Purpose: to grip one end of a steel-corded AT10 belt under a carriage. The belt is 50 wide, its back is 2 thick, and its teeth are 2.4 high, 7.2 wide at the root and 10 apart.

Let z = 0 be the root line between the belt's teeth, which point down. A flat plate lies on the belt's back at z = 2, with the carriage above it. Four M4 screws come down through slots in the carriage at x = ±30, y = ±27.5, and draw clamp and plate up. An M6 tension screw runs lengthwise at y = 0, z = -12. Its head pushes on one end of the clamp.

Ball blocks leave 64 mm across, and the beam's top lies at z = -26. The belt pulls with up to 3,900 N. Dusty indoor use; two to a track, 300 a year.

Friction on a belt's smooth back is uncertain, so the teeth carry the load. The clamp is milled from S235 bar, 80 × 63 × 22 mm, and zinc plated.

Grooves 7.6 wide and 2.5 deep stand at the belt's 10 mm pitch, which gives each tooth 0.2 mm of play a side. Eight ribs of 2.4 mm remain between them. Each takes 3,900 / 8 = 490 N. The belt's teeth are widest at their root, so they push at a rib's top edge, 2.5 mm above its foot: about 25 MPa of bending over the belt's width, far below the steel's yield at 235.

A channel 50.6 mm wide holds the belt sideways. Outside it the ribs rise 2 mm, level with the belt's back, so the plate lands on steel and the M4 screws cannot crush the belt.

The M4 threads are 8 mm deep. The tension screw passes through a 6.6 mm hole along the whole clamp, drilled from both ends. The 63 mm width just clears the ball blocks.

The model, in FreeCAD:

```python
"""Belt clamp. Its ribs, whose tops are z = 0, stand between the belt's teeth; their raised ends bear on the clamp plate"""

import FreeCAD as App
import Part
from FreeCAD import Vector

X = Vector(1, 0, 0)
Z = Vector(0, 0, 1)
PITCH = {3: 0.5, 4: 0.7, 5: 0.8, 6: 1, 8: 1.25, 10: 1.5, 12: 1.75, 16: 1.5}
CLEAR = {3: 3.4, 4: 4.5, 5: 5.5, 6: 6.6, 8: 9, 10: 11, 12: 13}
BEAM_Z1 = 111
BLOCK_H = 33
CARRIAGE_Z = BEAM_Z1 + BLOCK_H
BELT_W = 50
BELT_PITCH = 10
BELT_BACK = 2
TOOTH_H = 2.5
PULLEY_R = 42.05
GRIP_L, GRIP_W, GRIP_H, GRIP_PLATE = 80, 63, 20, 3.42
GRIP_SCREWS = (30, 27.5)
PULLEY_Z = CARRIAGE_Z - GRIP_PLATE - BELT_BACK - PULLEY_R
TENSION_Z = PULLEY_Z + PULLEY_R - 12


def slab(x0, x1, y0, y1, z0, z1):
    return Part.makeBox(x1 - x0, y1 - y0, z1 - z0, Vector(x0, y0, z0))


def tapped(at, way, m, depth):
    d, drill_depth = pilot(m, depth)
    return [Part.makeCylinder(m / 2, depth, at, way), Part.makeCylinder(d / 2, drill_depth, at, way)]


def passing(at, way, m, depth):
    """A clearance hole for a screw."""
    return Part.makeCylinder(CLEAR[m] / 2, depth, at, way)


def pilot(m, depth):
    """Diameter and depth of the drilled hole under a thread."""
    return round(m - PITCH[m] + 0.01, 1), depth + 3.5 * PITCH[m]


GRIP_GROOVE, GRIP_CHANNEL = 7.6, BELT_W + 0.6
GRIP_BOLTS = [(x, y) for x in (-GRIP_SCREWS[0], GRIP_SCREWS[0]) for y in (-GRIP_SCREWS[1], GRIP_SCREWS[1])]
GRIP_GROOVES = [BELT_PITCH * k for k in range(-4, 5)]


def belt_clamp_holes():
    holes = [passing(Vector(-GRIP_L / 2, 0, TENSION_Z - PULLEY_Z - PULLEY_R), X, 6, GRIP_L)]
    for x, y in GRIP_BOLTS:
        holes += tapped(Vector(x, y, -TOOTH_H), -Z, 4, 8)
    return holes


clamp = slab(-GRIP_L / 2, GRIP_L / 2, -GRIP_W / 2, GRIP_W / 2, -GRIP_H, BELT_BACK)
clamp = clamp.cut(slab(-GRIP_L / 2, GRIP_L / 2, -GRIP_CHANNEL / 2, GRIP_CHANNEL / 2, 0, BELT_BACK))
for x in GRIP_GROOVES:
    clamp = clamp.cut(slab(x - GRIP_GROOVE / 2, x + GRIP_GROOVE / 2, -GRIP_W / 2, GRIP_W / 2, -TOOTH_H, TOOTH_H))
for hole in belt_clamp_holes():
    clamp = clamp.cut(hole)

result = clamp.removeSplitter()
Part.show(result)
```
